Two opposed racks turn this pinion through 190° for a stroke of 13.93 mm and load it with up to 0.46 N m, reversing at each swing; at each end they push it sideways with 110 N. Heights are from the unit's base. The rack axes lie at z 10, 7.75 mm either side of the pinion's axis; their teeth have module 0.6 and 20°, lie between z 5.96 and 14.04, and have their tips 3.72 mm from the pinion's axis. Below, a bearing of 6 mm bore sits from z 2.8 to 5.8. Above, a flange with a 6.5 H6 hole and two flats 5.8 mm apart reaches from z 14.5 to 21 and takes the torque. The pinion is lowered between the racks blind, and a 3 mm tube runs through it. Build rate: 5,000 a year.

The stroke fixes the pitch radius at 13.93 / 3.316 rad = 4.2 mm, which is 14 teeth of module 0.6. So few teeth would be undercut, so the profile is shifted by 0.2. The root then stands 0.15 mm clear of the rack tips.

The teeth run from z 6 to 14.5. Their lower ends form a cone 1 mm high, which leads them in between the racks. Journal, neck and stem all lie below the root circle, so the hob runs out freely at both ends.

16MnCr5 gives the teeth a hard surface over a tough core. Journal and stem are ground afterwards: the journal to 5.99 mm, a light sliding fit in its bearing, and the stem to 6.523 mm, a press fit that carries the reversing torque without play. Two flats clock the stem.

A 4 mm hole passes the tube and leaves 1.57 mm of steel under the teeth.

The model, in FreeCAD:

```python
"""Pinion. Heights are those above the unit's base. The flats on its stem lie square to a tooth."""

from math import acos, asin, cos, degrees, pi, radians, sin, tan

import FreeCAD as App
import Part
from FreeCAD import Vector

EDGE = 0.3  # broken edges and lead-ins
MODULE, TEETH, SHIFT, PRESSURE_ANGLE, BACKLASH = 0.6, 14, 0.2, 20, 0.04  # backlash: off each member; a mesh binds only when 0.11 too close
PITCH_R = MODULE * TEETH / 2
TIP_R = PITCH_R + MODULE * (1 + SHIFT)
ROOT_R = PITCH_R - MODULE * (1.25 - SHIFT)
ROOT_FILLET = 0.2
LOWER_D = 6
LOWER_B = 3
LOWER_Z = 2.8
BEARING_FIT = 0.01
JOURNAL_D, JOURNAL_Z = LOWER_D - BEARING_FIT, LOWER_Z + 0.1
TEETH_Z, TEETH_TOP_Z = LOWER_Z + LOWER_B + 0.2, 14.5
NECK_D, TEETH_LEAD = 7, 1  # the teeth begin in a cone, which leads them in between the racks
STEM_D, STEM_FLATS, STEM_TOP_Z = 6.5, 5.8, 20.8  # pressed into the flange; two flats key it
STEM_FIT, STEM_FLAT_PLAY = 0.023, 0.03  # the fit carries the reversing torque, so the flats' play never shows at the flange
THROUGH_D = 4

ORIGIN, Z_AXIS = Vector(0, 0, 0), Vector(0, 0, 1)


def revolved(*points):
    """A solid revolved about Z, from the (radius, height) points of its half section."""
    corners = [Vector(r, 0, z) for r, z in points]
    return Part.Face(Part.makePolygon(corners + corners[:1])).revolve(ORIGIN, Z_AXIS, 360)


def polar(r, angle):
    return Vector(r * cos(angle), r * sin(angle), 0)


def pinion_section():
    """Involute teeth, one of them on +x."""
    alpha = radians(PRESSURE_ANGLE)
    base = PITCH_R * cos(alpha)
    thickness = MODULE * (pi / 2 + 2 * SHIFT * tan(alpha)) - BACKLASH

    def flank(r, side):
        roll = acos(min(base / r, 1))
        angle = thickness / (2 * PITCH_R) + tan(alpha) - alpha - tan(roll) + roll
        return polar(r, side * angle)

    radii = [base + (TIP_R - base) * (k / 6) ** 1.5 for k in range(7)]
    half = thickness / (2 * PITCH_R) + tan(alpha) - alpha  # half a tooth's angle, below the base circle
    fillet_r = ROOT_R + ROOT_FILLET  # radius on which the fillets' centres lie
    fillet_angle = asin(ROOT_FILLET / fillet_r)
    root_angle = half + fillet_angle

    def tooth_side(side):
        """Root fillet, radial line and involute, from the root up."""
        centre = polar(fillet_r, side * root_angle)
        low = polar(ROOT_R, side * root_angle)
        high = polar(fillet_r * cos(fillet_angle), side * half)
        middle = centre + (low + high - centre * 2).normalize() * ROOT_FILLET
        involute = Part.BSplineCurve()
        involute.interpolate([flank(r, side) for r in radii])
        return [
            Part.Arc(low, middle, high).toShape(),
            Part.LineSegment(high, flank(base, side)).toShape(),
            involute.toShape(),
        ]

    tip = Part.Arc(flank(TIP_R, -1), Vector(TIP_R, 0, 0), flank(TIP_R, 1)).toShape()
    root = Part.Arc(polar(ROOT_R, root_angle), polar(ROOT_R, pi / TEETH),
                    polar(ROOT_R, 2 * pi / TEETH - root_angle)).toShape()
    tooth = tooth_side(-1) + [tip] + tooth_side(1)[::-1] + [root]
    edges = [e.rotated(ORIGIN, Z_AXIS, degrees(2 * pi * k / TEETH)) for k in range(TEETH) for e in tooth]
    return Part.Face(Part.Wire(edges))


journal, neck, stem = JOURNAL_D / 2, NECK_D / 2, (STEM_D + STEM_FIT) / 2

teeth = pinion_section().translated(Vector(0, 0, TEETH_Z)).extrude(Vector(0, 0, TEETH_TOP_Z - TEETH_Z))
spread = 2 * (TIP_R - neck)
teeth = teeth.cut(revolved((neck, TEETH_Z), (neck + spread, TEETH_Z), (neck + spread, TEETH_Z + 2 * TEETH_LEAD)))

shaft = revolved((0, JOURNAL_Z), (journal - EDGE, JOURNAL_Z), (journal, JOURNAL_Z + EDGE), (journal, TEETH_Z), (neck, TEETH_Z),
                 (neck, TEETH_TOP_Z), (stem, TEETH_TOP_Z), (stem, STEM_TOP_Z - EDGE), (stem - EDGE, STEM_TOP_Z), (0, STEM_TOP_Z))
pinion = teeth.fuse(shaft).removeSplitter()

flat = Part.makeBox(STEM_D, STEM_D, STEM_TOP_Z - TEETH_TOP_Z,
                    Vector((STEM_FLATS - STEM_FLAT_PLAY) / 2, -STEM_D / 2, TEETH_TOP_Z))
for angle in (0, 180):
    pinion = pinion.cut(flat.rotated(ORIGIN, Z_AXIS, angle))
pinion = pinion.cut(Part.makeCylinder(THROUGH_D / 2, 2 * STEM_TOP_Z))

result = pinion.removeSplitter()
Part.show(result)
```
